The moving half of a robot's knee must hold its drive and carry the lower limb. The origin is the knee axis at mid-width; y runs along the axis, z up.

- Thigh: two cheeks, 47.6 apart, with a hollow of radius 44.4 between them and bores of radius 40.3 in them.
- Drive: an output bearing, 77 × 12, from y = -40.5 to -28.5, with six M3 screws on a 70 circle; then a ring gear of 65 with three 8 mm lugs; a motor carrier with a 70 spigot, which seats at y = 26.5 with six M2.5 screws on a 75 circle.
- Lower limb: a socket of 44.1 × 46.9 that begins 55 below the axis, with M5 clearance holes in its +y side at x ±15.5, 64 and 81 below. Users swap this limb.
- A lead of 7.2 × 2.6 runs from the drive into the socket, at y = 8.
- Covers: one on each flank, held by two M2.5 screws at x ±24, 50 below the axis.

Peak torque is 160 N m. 2,000 a year.

The cheeks leave a radius of 44.4 and the drive's bearing alone needs 38.5, so there is no room for a housing inside a separate casing. The barrel is therefore the housing. It is milled from 7075 on a five-axis machine in two set-ups, one from each side, and all seats are bored. Tilted, the part also gets the hole up its tongue and the threads in front and back.

Its body is 86.6 across and 46.6 wide, which leaves 0.5 mm to each cheek. A sleeve of 80 mm continues on both sides into the cheeks' bores, where the output bearing and the motor carrier have their seats. Three pockets take the ring gear's lugs.

Below, a tongue of 44 × 46.6 runs from 55 to 89 under the axis, with four M5 threads in one flank. Reliefs beside its root narrow it to 40 mm, so that the limb seats squarely. There, 160 N m gives about 160,000 / 12,400 = 13 MPa, so the threads and the drive set its size, not bending. A 12 mm hole up the tongue passes the lead.

The part in CadQuery (millimetres):

```python
"""Knee barrel. The knee drive's housing; its tongue takes the shank, or another lower limb."""

import math
import cadquery as cq

PITCHES = {2.5: 0.45, 3: 0.5, 5: 0.8}
LEAD_IN = 0.4
OD, BEARING, RING, BORE, LONGER = 80, 77, 65, 70, 4
OUTER_PCD, FRONT_M = 70, 3
REAR_PCD, REAR_M = 75, 2.5
BEARING_W = 12
RIM_Z = -9
PILOT_PLAY = 0.02
GEAR_Z = -34
GEAR_LIP_Z = -35.5
GEAR_LIP = 1.5
RING_LUG = (8, 6)
HOUSING_END = -63
FLUTE_D, FLUTE_DEEP, FLUTE_END = 10.4, 4.2, -47  # the cable's way along the housing
KNEE_R = 43.5
BARREL_HALF = 23.3
KNEE_OUT = 40.5
SHANK_TOP, SHANK_FRONT = -55, 37.5
TONGUE_HALF = 22
TONGUE_END = -89
TONGUE_SCREWS = [(x, z) for x in (-15.5, 15.5) for z in (-64, -81)]
STUB_SCREW_X, STUB_SCREW_Z, BARREL_CABLE = 24, -50, (12, 8)
TONGUE_LEAD = 1.5
STUB_FILLET = 40


def tapped(places, m, depth, sink=0):
    """What the drills and taps take away, along the normal of the workplane that holds the places."""
    r, core = m / 2, (m - PITCHES[m]) / 2
    full = depth + 2 * PITCHES[m]
    mouth = [(sink / 2, 0), (r, sink / 2 - r)] if sink else [(r, 0)]
    tool = (
        cq.Workplane("XZ")
        .polyline([(0, 0), *mouth, (r, depth), (core, depth), (core, full), (0, full + 0.36 * core)])
        .close()
        .revolve(360, (0, 0, 0), (0, 1, 0))
        .val()
    )
    return places.eachpoint(lambda loc: tool.moved(loc), True)


def housing_profile():
    c, lip, end = LEAD_IN, RING / 2 - GEAR_LIP, HOUSING_END - LONGER
    outer, bore, ring = OD / 2, BORE / 2, RING / 2
    seat = BEARING / 2 + PILOT_PLAY
    return [
        (outer - c, RIM_Z), (outer, RIM_Z - c),
        (outer, end + c), (outer - c, end),
        (bore + c, end), (bore, end + c),
        (bore, GEAR_LIP_Z), (lip, GEAR_LIP_Z), (lip, GEAR_Z), (ring, GEAR_Z),
        (ring, -BEARING_W - c), (ring + c, -BEARING_W),
        (seat, -BEARING_W),
        (seat, RIM_Z - c), (seat + c, RIM_Z),
    ]


def make_housing():
    """Three pockets take the ring gear's lugs."""
    front = cq.Plane(origin=(0, 0, -BEARING_W), xDir=(1, 0, 0), normal=(0, 0, -1))
    rear = cq.Plane(origin=(0, 0, HOUSING_END - LONGER), xDir=(1, 0, 0), normal=(0, 0, 1))
    lugs = (
        cq.Workplane(front)
        .polarArray(RING / 2, 0, 360, 3)
        .circle(RING_LUG[0] / 2 + PILOT_PLAY)
        .extrude(RING_LUG[1] + 0.5)
    )
    return (
        cq.Workplane("XZ")
        .polyline(housing_profile())
        .close()
        .revolve(360, (0, 0, 0), (0, 1, 0))
        .cut(lugs)
        .cut(tapped(cq.Workplane(front).polarArray(OUTER_PCD / 2, 30, 360, 6), FRONT_M, 10.5))
        .cut(tapped(cq.Workplane(rear).polarArray(REAR_PCD / 2, 30, 360, 6), REAR_M, 7.5))
    )


# the drive's place in the barrel
KNEE_DRIVE = cq.Location(cq.Plane(origin=(0, -KNEE_OUT, 0), xDir=(0, 0, -1), normal=(0, -1, 0)))


def barrel_body():
    """Seen along the knee's axis: a round, the stub, and the tongue with a relief at each side of its root."""
    r = KNEE_R - 0.2
    fillet_x = SHANK_FRONT + STUB_FILLET
    fillet_z = -math.sqrt((r + STUB_FILLET) ** 2 - fillet_x ** 2)
    touch_x, touch_z = (v * r / (r + STUB_FILLET) for v in (fillet_x, fillet_z))
    side = cq.Workplane("XZ", origin=(0, BARREL_HALF, 0))
    body = (
        side.moveTo(SHANK_FRONT, SHANK_TOP)
        .lineTo(SHANK_FRONT, fillet_z)
        .tangentArcPoint((touch_x, touch_z), relative=False)
        .threePointArc((0, r), (-touch_x, touch_z))
        .tangentArcPoint((-SHANK_FRONT, fillet_z), relative=False)
        .lineTo(-SHANK_FRONT, SHANK_TOP)
        .close()
        .extrude(2 * BARREL_HALF)
    )
    tongue = (
        cq.Workplane("XY", origin=(0, 0, TONGUE_END))
        .box(2 * TONGUE_HALF, 2 * BARREL_HALF, SHANK_TOP - TONGUE_END, centered=(True, True, False))
        .edges("|Y and <Z")
        .fillet(2)
    )
    reliefs = (
        cq.Workplane("XZ", origin=(0, BARREL_HALF, 0))
        .pushPoints([(way * (TONGUE_HALF + 4.4), SHANK_TOP - 4.4) for way in (-1, 1)])
        .circle(6.4)
        .extrude(2 * BARREL_HALF)
    )
    bore = cq.Workplane("XZ", origin=(0, BARREL_HALF, 0)).circle(OD / 2 - 0.5).extrude(2 * BARREL_HALF)
    return body.union(tongue).cut(reliefs).cut(bore)


barrel = barrel_body()
for way in (-1, 1):
    lead = [
        (way * (BARREL_HALF - TONGUE_LEAD), TONGUE_END),
        (way * BARREL_HALF, TONGUE_END + TONGUE_LEAD),
        (way * BARREL_HALF, TONGUE_END),
    ]
    barrel = barrel.cut(cq.Workplane("YZ").polyline(lead).close().extrude(SHANK_FRONT, both=True))

barrel = barrel.union(cq.Workplane(obj=make_housing().val().moved(KNEE_DRIVE)))

tongue_screws = tapped(cq.Workplane("XZ", origin=(0, BARREL_HALF, 0)).pushPoints(TONGUE_SCREWS), 5, 14)
flanks = tapped(
    cq.Workplane("XZ", origin=(0, BARREL_HALF, 0)).pushPoints([(x, STUB_SCREW_Z) for x in (-STUB_SCREW_X, STUB_SCREW_X)]),
    2.5,
    6,
)
fixture = tapped(cq.Workplane("YZ", origin=(-SHANK_FRONT, 0, STUB_SCREW_Z)).pushPoints([(0, 0)]), 2.5, 7, sink=5.6)
barrel = barrel.cut(tongue_screws)
for turn in (0, 180):
    barrel = barrel.cut(flanks.rotate((0, 0, 0), (0, 0, 1), turn)).cut(fixture.rotate((0, 0, 0), (0, 0, 1), turn))

cable_r, cable_y = BARREL_CABLE[0] / 2, BARREL_CABLE[1]
cable_depth = -TONGUE_END - OD / 2 - 2.5
cable = (
    cq.Workplane("XZ", origin=(0, cable_y, TONGUE_END))
    .polyline([(0, 0), (cable_r, 0), (cable_r, cable_depth), (0, cable_depth + 0.6 * cable_r)])
    .close()
    .revolve(360, (0, 0, 0), (0, 1, 0))
)
flute = (
    cq.Workplane("ZX", origin=(0, -KNEE_OUT - FLUTE_END, -(OD / 2 - FLUTE_DEEP + FLUTE_D / 2)))
    .circle(FLUTE_D / 2)
    .extrude(28)
)

result = barrel.cut(cable).cut(flute)
```
